In three small gearboxes of a cleaning robot, two for wheels and one for a brush roller, this gear takes the motor's motion to the next stage. It turns on a fixed 2 mm steel pin between walls 10.8 mm apart. Measured from the inner wall, the PA6 motor pinion (module 0.5, 12 teeth, profile shift +0.3) spans 0.3 to 5.1 mm, 14 mm from the pin. The driven PA6 gear (module 0.6, shift -0.3) spans 5.4 to 10.5 mm at most and has 48 teeth at 18 mm in the wheel drives, 36 teeth at 14.4 mm in the roller drive. Speeds reach 2,900 rpm. A jammed roller loads the gear with 86 mN m for a moment. Fine dust may get in, and nobody will grease it again. 90,000 are needed a year.

The centre distances settle the teeth: 44 of module 0.5 toward the motor, and 12 of module 0.6 toward the next gear. That second set suits both drives, so one mould serves all three gearboxes.

Both mates are PA6, so I choose acetal, which runs well on it and on the steel pin with little grease. Twelve teeth would be undercut; a shift of +0.3 avoids that, and -0.3 on the large wheel keeps the centre distance. In a jam the small teeth carry 86/3.6 = 24 N, about 24/(5.1 x 0.6 x 0.3) = 26 MPa, which acetal stands for a moment if the roots are rounded. From sharp corners it cracks, which that sum doesn't cover, so the roots of the small teeth have a radius of 0.15 mm; the clearance under the driven gear's tips, also 0.15 mm, leaves room for it.

The gear is 10.2 mm long, with 0.6 mm of end play, and its bore is 2.1 mm. A ring-shaped pocket 2.7 mm deep leaves a 1.8 mm web, so that the wheel shrinks evenly and stays round. The gate sits on a small pad in that pocket, 0.5 mm below the end face.

CAD program (build123d, mm):

```python
"""First gear. It turns about z; the gearbox's inner wall lies at z = 2, the outer one at z = 12.8."""

import math
from build123d import *

DRAFT = 0.6
STAGE_1 = (0.5, 12, 44)
STAGE_2 = (0.6, 12, 48)
SHIFT = 0.3
BACKLASH = 0.08
TOOTH_ROOT_R = 0.15  # at the small teeth, which carry the jam load
GEAR_Z = 2.3
GEAR_TOP = 12.5
PIN_D = 2
GEAR_GATE_X = 5.5
GEAR_GATE_SINK = 0.5
LEAD_IN = 0.4
CUT = Mode.SUBTRACT


def polar(r, angle, x=0, y=0):
    return x + r * math.cos(math.radians(angle)), y + r * math.sin(math.radians(angle))


def lean(z0, z1, draft):
    return abs(z1 - z0) * math.tan(math.radians(draft))


def boss(x, y, z0, z1, d, draft=DRAFT):
    start = Plane((x, y, z0), x_dir=(1, 0, 0), z_dir=(0, 0, z1 - z0))
    if not draft:
        return Solid.make_cylinder(d / 2, abs(z1 - z0), start)
    return Solid.make_cone(d / 2, d / 2 - lean(z0, z1, draft), abs(z1 - z0), start)


def rod(x, y, z0, z1, d):
    return boss(x, y, z0, z1, d, 0)


def lead_in(x, y, z, way, d, size=LEAD_IN):
    """The chamfer at the mouth z of a hole that runs along way."""
    return boss(x, y, z, z + way * (size + 0.1), d + 2 * size, 45)


def gear_face(module, teeth, shift):
    """Teeth of 20 degrees, with an arc close to the involute for each flank. A pinion (shift over 0) has a tooth on x, a wheel a gap."""
    pitch = module * teeth / 2
    base, tip, root = pitch * math.cos(math.radians(20)), pitch + module * (1 + shift), pitch - module * (1.25 - shift)
    involute = lambda r: math.tan(math.acos(base / r)) - math.acos(base / r)
    thickness = module * (math.pi / 2 + 2 * shift * math.tan(math.radians(20))) - BACKLASH
    half = lambda r: math.degrees(thickness / 2 / pitch + involute(pitch) - involute(max(r, base)))
    radii, step, edges = (root, (max(root, base) + tip) / 2, tip), 360 / teeth, []
    for k in range(teeth):
        middle = step * (k + 0.5 * (shift < 0))
        up, down = ([polar(r, middle + side * half(r)) for r in radii] for side in (-1, 1))
        edges += [Edge.make_three_point_arc(*up), Edge.make_line(up[2], down[2]), Edge.make_three_point_arc(*down[::-1]),
                  Edge.make_line(down[0], polar(root, middle + step - half(root)))]
    return Face(Wire(edges))


def teeth(module, count, shift, z0, z1):
    return Solid.extrude(Pos(0, 0, z0) * gear_face(module, count, shift), (0, 0, z1 - z0))


def web(inner, outer, z0, z1):
    """The ring-shaped pocket between a gear's hub and its rim, open at z0."""
    return boss(0, 0, z0, z1, outer, 2) - boss(0, 0, z0, z1, inner, -2)


def gear_bore():
    return rod(0, 0, 0, 14, PIN_D + 0.1) + lead_in(0, 0, GEAR_Z, 1, PIN_D + 0.1, 0.3)


# of the small teeth's upright edges, the two at each root lie nearest the axis
small = teeth(STAGE_2[0], STAGE_2[1], SHIFT, 6.8, GEAR_TOP)
small = small.fillet(TOOTH_ROOT_R, small.edges().filter_by(Axis.Z).sort_by(SortBy.DISTANCE)[:2 * STAGE_2[1]])

with BuildPart() as gear:
    add([teeth(STAGE_1[0], STAGE_1[2], -SHIFT, GEAR_Z, 6.8), small])
    add([web(5.6, 17.5, GEAR_Z, 5), gear_bore()], mode=CUT)
    add(boss(GEAR_GATE_X, 0, 5, GEAR_Z + GEAR_GATE_SINK, 2.4, 2))

result = gear.part
```
